Heights are from the dial's face, forward positive; x and y from the gauge's axis.
- Houses a panel gauge and carries its mounting pull. Panel hole: 85 to 86 mm.
- Glass, 94 x 3: back face at 6.05, on a hard seat. Gasket, 91.4/85 x 1.5: rests at 5, flush with a mask ring of 88 x 0.61.
- A bezel of 95.1 mm bore is rolled behind the rim at height 2.
- Circuit board, 74 mm across: back at -32.6, held by 2.9 mm screws at (±22, -5) and (±22, 15).
- #10-32 studs, hexagon heads 7.94 x 3, must not turn: mounting studs at (±34, 0), each pulled back with 530 N; terminals at (±17, -26) and (0, -31).
- Lamp holder at (0, 29): barrel 12.5, lugs 16 x 3 x 1.5, locked by a 45 degree turn.
- Plugs for 7.94 holes at (0, 14) and (12.5, 14).
- Inside reflects lamplight; -20 to +85 °C.
- 3,000 a year.

The live terminals want an insulator and the lamp a white inside, so I mould the case in white polypropylene with 30% glass. Walls are 2 mm with 1 degree of draft. The barrel is 84.6 mm at the flange, 0.4 under the smallest hole, and narrows toward the back.

The mounting pull decides the floor. A stud head bears on about 33 mm², so 530 N gives 16 MPa. The 2.5 mm floor is thickened to 4.5 mm under each head, two webs, 5 mm high, join the studs, and gussets outside the board lead the load up the wall. Hexagon pockets, 8.14 across flats, stop the heads turning.

At the front, the glass seat stands 1.05 mm above the gasket's face. The gasket is then squeezed 30%, whatever force rolls the bezel. A rebate takes the mask ring flush.

Stops on the floor limit the lamp's turn, and 0.25 mm ramped detents hold its lugs. The core forms every hole, so the mould needs no slides.

The model, in FreeCAD:

```python
"""Case."""

from math import cos, radians, tan

import FreeCAD as App
import Part
from FreeCAD import Vector

DRAFT = 0.6
SLIP = 0.1
ROOT = 0.5
FLANGE_D, FLANGE_Z, FLANGE_T, REBATE_D, MOUTH_H = 94.8, 5, 3, 88.6, 1
LENS_SEAT_D = 92
FOAM_T = 1.5
FOAM_SQUEEZE = 0.3
MASK_T = 0.61
FOAM_H = FOAM_T * (1 - FOAM_SQUEEZE)
MASK_Z = FLANGE_Z - MASK_T
LENS_Z = FLANGE_Z + FOAM_H
FLANGE_BACK = FLANGE_Z - FLANGE_T
LEGS = [(x, y) for x in (-22, 22) for y in (-5, 15)]
LEG_D = 6.6
CASE_HOLE = 3.4
BOARD_Z = -31
BOARD_T = 1.6
BOARD_BACK = BOARD_Z - BOARD_T
CASE_D, CASE_WALL, CASE_DRAFT, FLOOR_Z, FLOOR_T = 84.6, 2, 1, -41.6, 2.5
CASE_BACK = FLOOR_Z - FLOOR_T
STUD_CLEAR = 5.2
STUD_AF = 7.94
TERMINALS = [(-17, -26), (0, -31), (17, -26)]
MOUNTS = [(-34, 0), (34, 0)]
POCKET_D = 12.4
POCKET_H = 4
PAD_D, PAD_T, WEB_T, WEB_H = 26, 2, 2, 5  # the floor is thickened and ribbed for the pull of the mounting studs
GUSSET_R, GUSSET_H, GUSSET_W = 37.8, 28, 21
MOUNT_Z = FLOOR_Z + PAD_T
SWITCH_AT = (0, 14)
TRIMMER_AT = (12.5, 14)
PLUG_HOLE = 7.94
LAMP_AT, BARREL_D, LUG_SPAN, LUG_W, LUG_T, LUG_PLAY, LAMP_TWIST = (0, 29), 12.5, 16, 3, 1.5, 0.3, 45
STOP_L, DETENT_W, DETENT_H, DETENT_RAMP = 2.6, 1.5, 0.25, 25

ORIGIN, UP = Vector(0, 0, 0), Vector(0, 0, 1)


def circles(body, z, least, most):
    """The whole circles at a level, between two radii."""
    return [
        edge for edge in body.Edges
        if isinstance(edge.Curve, Part.Circle)
        and edge.isClosed()
        and abs(edge.Curve.Center.z - z) < 0.01
        and least - 0.01 < edge.Curve.Radius < most + 0.01
    ]


def turned(outline):
    """A solid turned about Z from an outline of radii and heights."""
    points = [Vector(r, 0, z) for r, z in outline]
    return Part.Face(Part.makePolygon(points + points[:1])).revolve(ORIGIN, UP, 360)


def drafted_round(radius, height, at, draft=DRAFT):
    """A round boss that narrows upward."""
    return Part.makeCone(radius, radius - height * tan(radians(draft)), height, at)


def drafted_block(length, width, height, draft=DRAFT):
    """A block centred on the origin that narrows upward on all four sides."""
    x, y, inset = length / 2, width / 2, height * tan(radians(draft))
    wedge = Part.makeWedge(-x, 0, -y, inset - y, inset - x, x, height, y, y - inset, x - inset)
    return wedge.rotated(ORIGIN, Vector(1, 0, 0), 90)


def beside_lugs(block, turn, along, aside):
    """A block at the two opposite places beside the lamp socket's lugs, at a turn of the socket."""
    return [
        block.translated(Vector(along, aside, 0)).rotated(ORIGIN, UP, angle).translated(Vector(*LAMP_AT, FLOOR_Z))
        for angle in (turn, turn + 180)
    ]


slope = tan(radians(CASE_DRAFT))
outside, inside = CASE_D / 2, CASE_D / 2 - CASE_WALL
case = turned([
    (0, CASE_BACK), (outside - (FLANGE_BACK - CASE_BACK) * slope, CASE_BACK), (outside, FLANGE_BACK), (FLANGE_D / 2, FLANGE_BACK),
    (FLANGE_D / 2, LENS_Z), (LENS_SEAT_D / 2, LENS_Z), (LENS_SEAT_D / 2, FLANGE_Z),  # the lens lies on this seat
    (REBATE_D / 2, FLANGE_Z), (REBATE_D / 2, MASK_Z), (outside, MASK_Z),  # the mask ring lies flush in this rebate
    (inside, MASK_Z - MOUTH_H), (inside - (FLANGE_Z - FLOOR_Z) * slope, FLOOR_Z), (0, FLOOR_Z),
])
for level, radius in ((FLANGE_BACK, ROOT), (FLOOR_Z, 1), (CASE_BACK, 2)):
    case = case.makeFillet(radius, circles(case, level, 0, FLANGE_D / 2))

# bosses that carry the board
bosses = [drafted_round(LEG_D / 2, BOARD_BACK - FLOOR_Z, Vector(x, y, FLOOR_Z)) for x, y in LEGS]
bosses += [drafted_round(POCKET_D / 2, POCKET_H, Vector(x, y, FLOOR_Z)) for x, y in TERMINALS]
case = case.fuse(bosses).removeSplitter()
case = case.makeFillet(ROOT, circles(case, FLOOR_Z, 0, POCKET_D / 2))

# pads under the mounting studs
bore = Part.makeCylinder(inside, GUSSET_H, Vector(0, 0, FLOOR_Z))
pads = [Part.makeCylinder(PAD_D / 2, PAD_T, Vector(x, y, FLOOR_Z)) for x, y in MOUNTS]
case = case.fuse([pad.common(bore) for pad in pads]).removeSplitter()

# two webs from stud to stud
web_y = (POCKET_D - WEB_T) / 2
web = drafted_block(MOUNTS[1][0] - MOUNTS[0][0], WEB_T - 0.2, WEB_H)
case = case.fuse([web.translated(Vector(0, y, FLOOR_Z)) for y in (-web_y, web_y)]).removeSplitter()

# the studs' bosses run into the wall
boss_h = PAD_T + POCKET_H
foot = POCKET_D / 2
top = foot - boss_h * tan(radians(DRAFT))
nose = Part.makeCone(foot, top, boss_h, ORIGIN, UP, 180).rotated(ORIGIN, UP, 90)
section = Part.makePolygon([
    Vector(0, -foot, 0), Vector(0, foot, 0), Vector(0, top, boss_h), Vector(0, -top, boss_h), Vector(0, -foot, 0),
])
run = Part.Face(section).extrude(Vector(POCKET_D, 0, 0))
stud_boss = nose.fuse(run).removeSplitter().translated(Vector(*MOUNTS[1], FLOOR_Z)).common(bore)
case = case.fuse([stud_boss, stud_boss.rotated(ORIGIN, UP, 180)]).removeSplitter()

# and gussets lead their pull on up the wall, outside the board
gussets = turned([
    (GUSSET_R - 0.2, FLOOR_Z), (inside, FLOOR_Z), (inside, FLOOR_Z + GUSSET_H), (GUSSET_R, BOARD_BACK),
]).common(drafted_block(CASE_D, GUSSET_W, GUSSET_H).translated(Vector(0, 0, FLOOR_Z)))
case = case.fuse(gussets).removeSplitter()

for z, height, places in ((FLOOR_Z, POCKET_H, TERMINALS), (MOUNT_Z, GUSSET_H, MOUNTS)):  # pockets that keep the studs from turning
    flats = STUD_AF + 2 * SLIP
    top_flats = flats + 2 * height * tan(radians(DRAFT))
    hexagons = []
    for across, level in ((flats, 0), (top_flats, height)):
        corner = Vector(across / 2 / cos(radians(30)), 0, level)
        corners = [App.Rotation(UP, 30 + 60 * i).multVec(corner) for i in range(6)]
        hexagons.append(Part.makePolygon(corners + corners[:1]))
    pocket = Part.makeLoft(hexagons, True, True)
    for x, y in places:
        case = case.cut(pocket.translated(Vector(x, y, z)))

# the lamp socket's lugs turn between these stops
stop = Part.makeBox(STOP_L, WEB_T, LUG_T, Vector(-STOP_L / 2, -WEB_T / 2, 0))
for turn, aside in ((LAMP_TWIST, (LUG_W + WEB_T) / 2), (0, -(LUG_W + WEB_T) / 2 - LUG_PLAY)):
    case = case.fuse(beside_lugs(stop, turn, LUG_SPAN / 2, aside))

# and drop behind these ramped detents
detent = drafted_block(STOP_L, DETENT_W, DETENT_H, 90 - DETENT_RAMP)
case = case.fuse(beside_lugs(detent, LAMP_TWIST, LUG_SPAN / 2 - 0.5, -(LUG_W + DETENT_W) / 2)).removeSplitter()

case = case.cut([
    drafted_round(CASE_HOLE / 2, BOARD_BACK - CASE_BACK, Vector(x, y, CASE_BACK), -DRAFT) for x, y in LEGS
])
openings = [
    Part.makeCylinder(diameter / 2, FLOOR_T + PAD_T, Vector(x, y, CASE_BACK))
    for diameter, places in ((STUD_CLEAR, TERMINALS + MOUNTS), (PLUG_HOLE, [SWITCH_AT, TRIMMER_AT]))
    for x, y in places
]
# keyhole of the twist-lock socket
slot_l, slot_w = LUG_SPAN + 2 * LUG_PLAY, LUG_W + 2 * LUG_PLAY
barrel = Part.makeCylinder(BARREL_D / 2 + 0.15, FLOOR_T + PAD_T, Vector(*LAMP_AT, CASE_BACK))
slot = Part.makeBox(
    slot_l, slot_w, FLOOR_T + PAD_T, Vector(LAMP_AT[0] - slot_l / 2, LAMP_AT[1] - slot_w / 2, CASE_BACK)
)
openings.append(barrel.fuse(slot).removeSplitter())
case = case.cut(openings).removeSplitter()

result = case
Part.show(result)
```
